We need the outer half-shell for the end pole of a four-pole breaker. Its side can be touched; one pole's live parts drop in from the seam.

Datum: rail centre line at the back face; x to the load end, y to the front, z from the seam.

- Room: z 9 mm, 80 mm along x, front through a 46 mm window.
- TH35 rail, with a sprung clip at the load side.
- 2 mm pins to z = 8: handle (9, 61), live contact lever (-7.5, 48).
- 2.8 mm metal rivets, bare outside: (±19, 61), (-30, 10), (18.6, 11.8).
- Terminal cages at x = ±31.5, 10 mm across, rising 7.2 mm; 2 N m screws, 25 mm2 wire.
- Opening spring, 4 mm diameter: 7.6 N at (-0.5, 61.8), z = 1.9.
- Handle: 50 N × 13/7 = 93 N on the window's end.

IP20, -5 to +40 °C, gas out only near the rail. 500,000 a year.

Everything loads from the seam, so the shell is a tray with 1.4 mm walls and 0.6° draft, injection moulded in flame-retardant PA6. Wire mouths, screw wells, handle window and gas slots all break the seam, so the tool needs no side cores.

The pin holes stop 8.1 mm from the seam. That leaves about 0.75 mm of plastic over the live contact lever's pin. Apart from the rivet holes and a 1.3 mm locking hole in the handle cheek, the side wall is closed, since nothing couples beyond this pole.

The rivets are bare outside, so each runs in a 4.8 mm sleeve that stands 5 mm past the seam and breaks the straight path from live parts. Lips 0.7 mm thick and 2 mm high overlap the joint.

Ribs 5.15 mm from the seam guide the 10 mm cage and stop it turning with its screw. The rail recess is 35.4 mm wide, with a fixed hook reaching 1.5 mm in at the supply side. A post backs the opening spring.

The part in FreeCAD (millimetres):

```python
"""End base.

The finished shell lies on the -z side of the seam, so the brief's z = 8 is z = -8 here.
Only the rivet sleeves and the lips stand at +z.
"""

from math import atan2, cos, degrees, radians, sin, tan

import FreeCAD as App
import Part
from FreeCAD import Vector

PITCH = 18
WALL, DRAFT, ROOT_R = 1.4, 0.6, 0.35
HALF = PITCH / 2
FLOOR = HALF - WALL
END, FOOT, NOSE = 39, 37.2, 22.5  # the nose is 45 wide, for a DIN 43880 cover window
SHOULDER, TOP = 42, 64.5
RAIL, RAIL_FLOOR = 17.7, 5.5  # hat rail IEC 60715 TH35: recess 35.4, lips 1 thick
BACK = [(-FOOT, 0), (-31.8, 0), (-29.2, 1), (-27.5, 0), (-RAIL, 0), (-RAIL, RAIL_FLOOR), (RAIL, RAIL_FLOOR), (RAIL, 0), (FOOT, 0)]
FLANK = [(FOOT, 9.5), (END, 15.5), (END, SHOULDER), (NOSE, SHOULDER), (NOSE, TOP)]
OUTLINE = BACK + FLANK + [(-x, y) for x, y in reversed(FLANK)]
HOOK = [(-16.3, 1.2), (-16.2, 3.7), (-RAIL, 4.4)]
LUG, LUG_HOLE, LUG_Z = (22, 26.2, 41.5, 44.7), (24.4, 43.3), 3.1
CHEEK_R, CHEEK_Z, LOCK_HOLE = 7.8, (5.4, 7.6), (9, 66.9)
PANEL, MARK_DEPTH = (-10.2, 14.3, 7.8, 62.2), 0.15
PORT, PORT_D, MAKER_SPOT = (-16.5, 47.5), 7.4, (29, 7.2)
VENT, VENT_Z = (-38, -35, 4.5, 6.5), 6
EXHAUST = (35, 39, 10.5, 12.5)  # behind the chute
RIVETS = [(-19, 61), (19, 61), (-30, 10), (18.6, 11.8)]
RIVET_D = 2.8
RIVET_SEAT = 5.2
RIVET_SINK = 1.5
SLEEVE_D = 4.8
SLEEVE_H = 5
PAD_Z = 6.2
TERMINAL, WELL_D, RING_D, RING_TOP = 31.5, 7.2, 9.4, 43.5
MOUTH_Y, MOUTH_Z, THROAT = (18.7, 27.4), 4, 36
HOOD, HOOD_Z, HOOD_GROOVE = (END - 0.5, END + 1, 27.2, 32.2), 5.7, (38.2, 41, 29.8, 31)
CAGE_Y = 19
HEAD_D = 7.7
AXLE = (9, 61)
OFF = 55
WINDOW = 6.35  # half length; the stalk's root meets its ends at ON, and 10 degrees beyond OFF
DRUM_R = 6.5
PIN_D = 2
PIN_L = 16
PLAY = 0.2
LINK_D = 1.4
LINK_Z = 6
LINK_ROOM = LINK_Z + LINK_D / 2 + 0.15
PIVOT = (-7.5, 48)
OPEN = 18
CARRIER_Z = (-3.7, -1.9)
PEG_D = 1.6
SEAT_R, SEAT_ANGLE, OPENING_L = 9.7, 30, 12
CONTACT_L = 5
ADJUSTER = (-24.2, 5.3)
NUT_X = -27.2
STROKE = 2.5
CORE_SINK = 2.5
COIL_SPRINGS = {"opening": (0.45, 4, 8, 14.3, OPENING_L), "contact": (0.48, 3.4, 4.5, 6.7, CONTACT_L), "plunger": (0.25, 3.2, 5, 8.1, CORE_SINK + STROKE), "clip": (0.4, 3.2, 6, 9, 8)}
TORSION_SPRINGS = {"handle": (0.4, 2.8, 7, -6.4, (5.5, 290), (4.9, OFF), 120), "trip": (0.3, 2.6, 3, -7.1, (6, 144), (5.6, 20), 80)}
TERMINAL_RIBS = [(25.7, 26.85, 17.9, 41, 0), (26, 38, 17.9, CAGE_Y, 0), (36.15, 38, 18, 33, 0), (26, 38, 38.5, 39.6, 0), (28.6, 29.7, 18, 39, 5.15), (33.3, 34.4, 18, 39, 5.15)]
RIBS = [
    (-2.2, 22, 30.35, 31.6, 0), (21.2, 22.4, 25.5, 31.2, 0), (22, 26, 25.5, 26.6, 0),  # roof of the arc chamber
    (-3.15, -2, 28, 31.1, 0), (-5.4, -4.25, 28, 31.1, 2.2), (8, 9.1, 29.2, 31, 3.1),  # fixed contact
    (-3, 13, 10.1, 11.25, 0), (0.8, 1.9, 11, 17, 3), (12, 13.1, 11, 12.3, 4.1),  # roof of the gas duct, seat of the arc runner
    (15.1, 16.2, 13.5, 29.3, 4.2), (0.8, 1.9, 22, 26, 4.2), (1, 16, 16, 17.1, 5.9), (1, 16, 24, 25.1, 5.9),  # chute
    (0.2, 12.8, 44, 45.55, 3.9), (-0.4, 13.4, 44, 44.9, 3.9), (10, 11.1, 44.5, 48.5, 3), (2.5, 3.6, 44.5, 47.5, 3), (18.05, 19.2, 37, 43, 0),  # yoke, bobbin
    (-28.4, -27.3, 1, 9, 0), (-27.6, -24.5, 1, 2.75, 0), (-27.6, -25.2, 7.85, 9, 0), (-25.1, -24.1, 1, 3.7, 0), (-27.6, -25.2, 2, 8.5, 3),  # nut
    (18.5, 36.5, 6.9, 8, 0), (30, 31.1, 3.5, 7.5, 0), (25, 26.1, 3.2, 7.5, 1.8)]  # clip
ROOMS = [(25, 37, 27.35, 28.65, 3.1), (-37, -25, 27.35, 28.65, 3.1), (0, 2.5, 11.25, 12.35, 4.1), (0, 13, 45.55, 46.65, 4.9), (17, 20, 1.4, 4.45, 5.2), (35, 38, 1.4, 3.7, 5.2)]
LIPS = [(-19.2, 17, 6.3, 7), (-19.2, -18.5, 0.8, 7), (-27, -18.5, 0.8, 1.5), (-21.7, -21, 41.5, 56), (21, 21.7, 41.5, 56), (-15, -5, 63, 63.7)]
LIP_H, LIP_PLAY = 2, 0.1
LIP_SEATS = [(x0 - LIP_PLAY, x1 + LIP_PLAY, y0 - LIP_PLAY, y1 + LIP_PLAY) for x0, x1, y0, y1 in LIPS]
SLOPE = tan(radians(DRAFT))
X, Y, Z = Vector(1, 0, 0), Vector(0, 1, 0), Vector(0, 0, 1)


def turn(point, angle, about=(0, 0)):
    """A point given from about, turned round it."""
    c, s = cos(radians(angle)), sin(radians(angle))
    return about[0] + point[0] * c - point[1] * s, about[1] + point[0] * s + point[1] * c


def box(x0, x1, y0, y1, z0, z1):
    return Part.makeBox(x1 - x0, y1 - y0, z1 - z0, Vector(x0, y0, z0))


def rect(x0, x1, y0, y1, root, tip):
    """A block that narrows from root to tip by the draft."""
    shrink = abs(tip - root) * SLOPE
    a, b = (0, shrink) if root < tip else (shrink, 0)
    # a wedge narrows along y, so it is drawn lying and then set upright
    wedge = Part.makeWedge(x0 + a, min(root, tip), a - y1, b - y1, x0 + b,
                           x1 - a, max(root, tip), -y0 - a, -y0 - b, x1 - b)
    wedge.rotate(Vector(), X, 90)
    return wedge


def discs(d, centres, root, tip):
    """Round posts that narrow from root to tip by the draft."""
    height = abs(tip - root)
    return [Part.makeCone(d / 2, d / 2 - height * SLOPE, height, Vector(x, y, root), Vector(0, 0, tip - root)) for x, y in centres]


def holes(d, centres, z0, z1):
    return [Part.makeCylinder(d / 2, z1 - z0, Vector(x, y, z0)) for x, y in centres]


def drafted(outline, height, radii={}, wall=0):
    """A solid from z = 0 up, narrowing by the draft, on an outline set in by wall.

    The outline runs counterclockwise; radii gives the rounded corners.
    """
    shrink, up = height * SLOPE, Vector(0, 0, height)
    points = [Vector(x, y, 0) for x, y in outline]
    normals = [Vector(a.y - b.y, b.x - a.x, 0).normalize() for a, b in zip(points, points[1:] + points[:1])]
    corners, faces, low, high = [], [], [], []
    for i, point in enumerate(points):
        before, after = normals[i - 1], normals[i]
        inward = (before + after) * (1 / (1 + before.dot(after)))
        point = point + inward * wall
        bend = degrees(atan2(before.cross(after).z, before.dot(after)))
        radius = radii.get(outline[i], 0)
        if bend < 0:  # an inner corner widens into a cone, from next to nothing
            radius = -max(radius, 0.005)
        if radius == 0:
            ridge = (point, point + inward * shrink + up)
            corners.append((ridge, ridge))
            continue
        centre = point + inward * radius
        middle = (before + after).normalize()
        first, mid, last = [(centre - n * radius, centre - n * (radius - shrink) + up) for n in (before, middle, after)]
        corners.append((first, last))
        faces += Part.makeLine(*first).revolve(centre, Vector(0, 0, bend), abs(bend)).Faces
        low.append(Part.Arc(first[0], mid[0], last[0]).toShape())
        high.append(Part.Arc(first[1], mid[1], last[1]).toShape())
    for (_, a), (b, _) in zip(corners, corners[1:] + corners[:1]):
        faces.append(Part.Face(Part.makePolygon([a[0], b[0], b[1], a[1], a[0]])))
        low.append(Part.makeLine(a[0], b[0]))
        high.append(Part.makeLine(a[1], b[1]))
    faces += [Part.Face(Part.Wire(Part.sortEdges(edges)[0])) for edges in (low, high)]
    return Part.makeSolid(Part.Shell(faces))


SPRING_SEAT = App.Placement(Vector(*PIVOT, 0), App.Rotation(Z, SEAT_ANGLE - OPEN)) * App.Placement(Vector(SEAT_R, 0, 0), App.Rotation())


def case_outside():
    """The solid body of a half shell, from the seam outward."""
    ring = Part.makeCylinder(RING_D / 2, RING_TOP - SHOULDER + 0.5, Vector(TERMINAL, SHOULDER - 0.5, 0), Y)
    ring = ring.makeFillet(0.5, [e for e in ring.Edges if e.CenterOfMass.y > RING_TOP - 0.1])
    ring = ring.common(box(TERMINAL - RING_D, TERMINAL + RING_D, SHOULDER - 1, RING_TOP + 1, 0, RING_D))
    lug = rect(*LUG, 0, LUG_Z).cut(holes(1.4, [LUG_HOLE], 0, LUG_Z)[0])
    fittings = [ring, lug, ring.mirror(Vector(), X), lug.mirror(Vector(), X)]
    x0, x1, y0, y1 = HOOD  # hood over the wire entry
    fittings += [rect(x0, x1, y0, y1, 0, HOOD_Z), rect(-x1, -x0, y0, y1, 0, HOOD_Z)]

    cheek = holes(2 * CHEEK_R, [AXLE], *CHEEK_Z)[0]
    cheek = cheek.makeFillet(0.8, [e for e in cheek.Edges if e.CenterOfMass.z > CHEEK_Z[1] - 0.1])

    radii = {(-NOSE, TOP): 2, (RAIL, 0): 2}
    radii.update({corner: 0.8 for corner in ((NOSE, TOP), (-END, SHOULDER), (END, SHOULDER), (-FOOT, 0), (FOOT, 0))})
    half = drafted(OUTLINE[:5] + HOOK + OUTLINE[5:], HALF, radii)
    half = half.multiFuse(fittings + [cheek]).removeSplitter()

    panel = box(*PANEL, HALF - MARK_DEPTH, HALF)
    panel = panel.makeFillet(1.5, [e for e in panel.Edges if abs(e.Length - MARK_DEPTH) < 0.01])
    port, maker_spot = holes(PORT_D, [PORT, MAKER_SPOT], HALF - MARK_DEPTH, HALF)
    x, r = (5.6 - 1.8) / 2, 1.8 / 2
    slot = Part.Face(Part.Wire([
        Part.makeLine(Vector(-x, -r, 0), Vector(x, -r, 0)),
        Part.Arc(Vector(x, -r, 0), Vector(x + r, 0, 0), Vector(x, r, 0)).toShape(),
        Part.makeLine(Vector(x, r, 0), Vector(-x, r, 0)),
        Part.Arc(Vector(-x, r, 0), Vector(-x - r, 0, 0), Vector(-x, -r, 0)).toShape(),
    ])).extrude(Vector(0, 0, MARK_DEPTH))
    slot.rotate(Vector(), Z, 30)
    slot.translate(Vector(*PORT, HALF - MARK_DEPTH))
    # the rail recess is relieved at the side wall
    relief = box(RAIL - 1, RAIL + 1.5, -1, RAIL_FLOOR, HALF - WALL / 2, HALF)
    return half.cut([panel, port.cut(slot), maker_spot, relief])


def terminal_openings():
    """Screw well and wire entry at the load end."""
    back, front, _, top = HOOD_GROOVE
    profile = [(0, 38), (HEAD_D / 2 + 0.15, 38), (HEAD_D / 2 + 0.15, 40.6), (WELL_D / 2, 40.8), (WELL_D / 2, 44), (0, 44), (0, 38)]
    well = Part.Face(Part.makePolygon([Vector(x, y, 0) for x, y in profile])).revolve(Vector(), Y, 360)
    well.translate(Vector(TERMINAL, 0, 0))

    entry = drafted([(THROAT, MOUTH_Y[0]), (front, MOUTH_Y[0]), (front, top), (back, top), (back, MOUTH_Y[1]), (THROAT, MOUTH_Y[1])], MOUTH_Z)
    groove = rect(*HOOD_GROOVE, 0, MOUTH_Z + 0.8)  # blind groove under the hood
    sections = []
    for x, y, z in ((END - 1.1, MOUTH_Y[0] + 0.1, MOUTH_Z - 0.1), (END, 17, MOUTH_Z + 1)):  # funnel
        sections.append(Part.makePolygon([Vector(x, y, 0), Vector(x, 27.15, 0), Vector(x, 27.15, z), Vector(x, y + 0.08, z), Vector(x, y, 0)]))
    funnel = Part.makeLoft(sections, True, True)
    return entry.multiFuse([groove, funnel, well]).removeSplitter()


def half_shell():
    """What base and cover have in common, drawn as the cover."""
    room = drafted(OUTLINE, FLOOR, {(-NOSE, TOP): 1.6, (NOSE, TOP): 1.6}, WALL)
    room = room.makeFillet(ROOT_R, [e for e in room.Edges if all(v.Z > FLOOR - 0.01 for v in e.Vertexes)])
    half = case_outside().cut(room)

    # handle window
    window = [rect(AXLE[0] - WINDOW, AXLE[0] + WINDOW, AXLE[1], TOP + 1, 0, CHEEK_Z[0])]
    window += discs(2 * DRUM_R + 0.7, [AXLE], 0, CHEEK_Z[0])
    # room for the handle spring
    half = half.cut(window + holes(6.8, [AXLE], 0, LINK_ROOM))

    ribs = RIBS + TERMINAL_RIBS + [(-b, -a, *rest) for a, b, *rest in TERMINAL_RIBS] + [(*seat, 0) for seat in LIP_SEATS]
    inside = [rect(*outline, FLOOR, z) for *outline, z in ribs]
    for d, centres, z in ((RIVET_SEAT + WALL, RIVETS, PAD_Z), (5.4, RIVETS, 0), (4.4, [AXLE], CHEEK_Z[0]), (4.2, [PIVOT], 5.4)):
        inside += discs(d, centres, FLOOR, z)
    half = half.multiFuse(inside).removeSplitter()

    cuts = holes(RIVET_SEAT, RIVETS, HALF - RIVET_SINK, HALF)
    cuts += [rect(*outline, 0, z) for *outline, z in ROOMS + [(*EXHAUST, VENT_Z), (*VENT, VENT_Z)]]
    cuts += holes(RIVET_D + PLAY, RIVETS, 0, HALF)
    cuts += holes(1.3, [LOCK_HOLE], 0, HALF)
    cuts += holes(PIN_D + 0.05, [AXLE, PIVOT], 0, PIN_L / 2 + 0.1)
    cuts.append(Part.makeCylinder(1.4, 2, Vector(NUT_X - 2, ADJUSTER[1], 0), X))
    half = half.cut(cuts)
    openings = terminal_openings()
    return half.cut([openings, openings.mirror(Vector(), X)]).removeSplitter()


seat_z = CARRIER_Z[1] - COIL_SPRINGS["opening"][1] / 2 - 0.1
base = half_shell().mirror(Vector(), Z)
added = [box(*lip, 0, LIP_H) for lip in LIPS]
added += discs(SLEEVE_D, RIVETS, 0, SLEEVE_H)

# stop of the carrier, seat of the opening spring
stop = rect(-0.4, 2, -3.3, -2, -FLOOR, 0)
bracket = drafted([(-3.2, 10.6), (-2.15, 10.6), (-2.15, OPENING_L), (2.15, OPENING_L), (2.15, 11.1), (2.6, 11.1), (3, 12.2), (3, 13.2), (-2.15, 13.2), (-2.15, 14.6), (-3.2, 14.6)], FLOOR)
bracket.translate(Vector(0, 0, -FLOOR))
seat = rect(-2.5, 2.5, 11, OPENING_L + 0.5, -FLOOR, seat_z)
added += [shape.transformed(SPRING_SEAT.toMatrix()) for shape in (stop, bracket, seat)]

radius, angle = TORSION_SPRINGS["handle"][4]
added += holes(PEG_D, [turn((radius, 0), angle, AXLE)], -FLOOR, -CHEEK_Z[0])

base = base.multiFuse(added).removeSplitter()
base = base.cut(discs(RIVET_D + 0.5, RIVETS, SLEEVE_H, -HALF)).removeSplitter()

result = base
Part.show(result)
```
